Pressed up into a plastic floor, this spring contact links a pad on a circuit board to one face of a 1.3 mm blade that comes down from above to 2.0 mm over the board and may lie 0.05 mm off centre. Measured up from the plastic's feet and out from the blade's mid-plane, its seat runs from 0.67 to 1.45 mm up and 0.73 to 0.90 mm out, 0.66 mm wide, with 0.34 mm webs to its neighbours and a 0.42 mm wide way through reaching in to 0.25 mm; the cell above is 0.68 mm wide and 0.94 mm deep, 1.07 mm over its middle 0.53 mm and 1.37 mm above 4.8 mm, under a rim at 5.15 mm, where the ribs between the cells flare to 0.8 mm out to lead the blade in, and the pad ends 3.3 mm out. It should press with about 0.5 N when centred, carry 0.5 A, resist a 0.63 N downward push, meet the paste before the feet do, and last 100 matings at up to 85 °C, with 32 million made a year.

With play, the blade's face lies 0.60 to 0.70 mm out. A crown at 0.47 mm therefore moves 0.13 to 0.23 mm, and 0.18 mm when centred.

Spring-temper phosphor bronze, 0.18 mm thick, gives 3.1 N/mm over a 2.93 mm lever, so 0.56 N centred in a rigid seat. The beam narrows from 0.66 to 0.35 mm as its lever shortens, which evens the strain. The worst stress is 6 x 0.713 x 2.93 / (0.66 x 0.18²) = 590 MPa, against a yield of 700 MPa. The 0.35 mm crown also passes the 0.42 mm way through, but not on a straight push: the tip's back edge is 1.01 mm out, 0.11 mm beyond the seat's back. The contact must enter 0.16 mm inboard until its tip is through the floor, and then be moved into line and pressed home.

The tip leans back until its top edge is 0.90 mm out, beyond the blade's face. Two barbs, square below and ramped above, resist the downward push; they are staggered so that they never face a neighbour's. The tail lies 0.05 mm below the feet.

At 32 million a year it is stamped in a progressive die and plated on the reel, gold at the crown and tin at the tail. Bends have an inside radius of three thicknesses, and the tail's end is nicked where the carrier breaks off.

The model, in CadQuery:

```python
"""Contact."""

from math import cos, copysign, radians, sin
import cadquery as cq

PITCH = 1.0
HEIGHT = 5.3
SEAT_Z = 1.45
STRIP = 0.18
BEND_R = 3 * STRIP  # hard strip, bent along its rolling direction
TAIL_W, TAIL_Y = 0.3, 3.0
SINK = 0.05  # the tails lie below the feet and standoffs, so that they meet the board first
NICK = 0.06  # at the tail's end, where the carrier breaks off
ROOT_W, ROOT_Y = 0.66, 0.81
BARB, BARB_LAND, BARB_RAMP = 0.04, 0.08, 0.17
BARB_Z = {1: 0.88, -1: 1.13}  # on the two edges; staggered, so that no web is bitten from both sides at one height
TAPER_Z = 2.85  # from its seat to here the beam is flat, and tapers so that it is evenly strained
LEAN = 15  # above the knee
CROWN_W, CROWN_Z = 0.35, 4.38
TIP, TIP_ANGLE = 0.22, 50  # the tip ends under the rim and 0.1 behind the ribs' lead-in, out of the blade's way
GAP = 0.94  # between the two rows' crowns
MID_R = BEND_R + STRIP / 2
ROOT_Z = BEND_R + STRIP - SINK
TAIL = TAIL_Y - ROOT_Y - MID_R
SLANT = (ROOT_Y - (GAP + STRIP) / 2 - 2 * MID_R * (1 - cos(radians(LEAN)))) / sin(radians(LEAN))
KNEE_Z = CROWN_Z - 2 * MID_R * sin(radians(LEAN)) - SLANT * cos(radians(LEAN))
RUNS = [(TAIL, -90), (KNEE_Z - ROOT_Z, LEAN), (SLANT, -LEAN - TIP_ANGLE)]
EDGES = {side: [(TAIL_W / 2, ROOT_Z), (ROOT_W / 2, ROOT_Z), (ROOT_W / 2, z), (ROOT_W / 2 + BARB, z),
                (ROOT_W / 2 + BARB, z + BARB_LAND), (ROOT_W / 2, z + BARB_LAND + BARB_RAMP),
                (ROOT_W / 2, SEAT_Z), (CROWN_W / 2, TAPER_Z)] for side, z in BARB_Z.items()}

# Side view: tail, root, beam, knee, crown and tip
y, z, way = TAIL_Y, STRIP / 2 - SINK, radians(180)
middle = [(y, z, way)]  # the strip's middle line: each bend's start, middle and end, between the two ends
for straight, angle in RUNS:
    y, z = y + straight * cos(way), z + straight * sin(way)
    r = copysign(MID_R, angle)
    for turn in (0, radians(angle) / 2, radians(angle)):
        middle.append((y + r * (sin(way + turn) - sin(way)), z + r * (cos(way) - cos(way + turn)), way + turn))
    y, z, way = middle[-1]
middle.append((y + TIP * cos(way), z + TIP * sin(way), way))

one, other = ([(y - d * sin(way), z + d * cos(way)) for y, z, way in middle] for d in (STRIP / 2, -STRIP / 2))
profile = cq.Workplane("YZ").moveTo(*other[0])
for face in (one, other[::-1]):
    profile = profile.lineTo(*face[0])
    for i in range(1, len(face) - 1, 3):
        profile = profile.lineTo(*face[i]).threePointArc(face[i + 1], face[i + 2])
    profile = profile.lineTo(*face[-1])
strip = profile.close().extrude(PITCH / 2, both=True)

# Front view: narrow tail, barbed root, tapered beam
right, left = ([(side * x, z) for x, z in ((TAIL_W / 2, -SINK), *edge, (CROWN_W / 2, HEIGHT))]
               for side, edge in EDGES.items())
front = cq.Workplane("XZ").polyline(right + left[::-1]).close().extrude(TAIL_Y, both=True)

contact = strip.intersect(front).faces(">Y").edges("|Z").chamfer(NICK)

result = contact
```
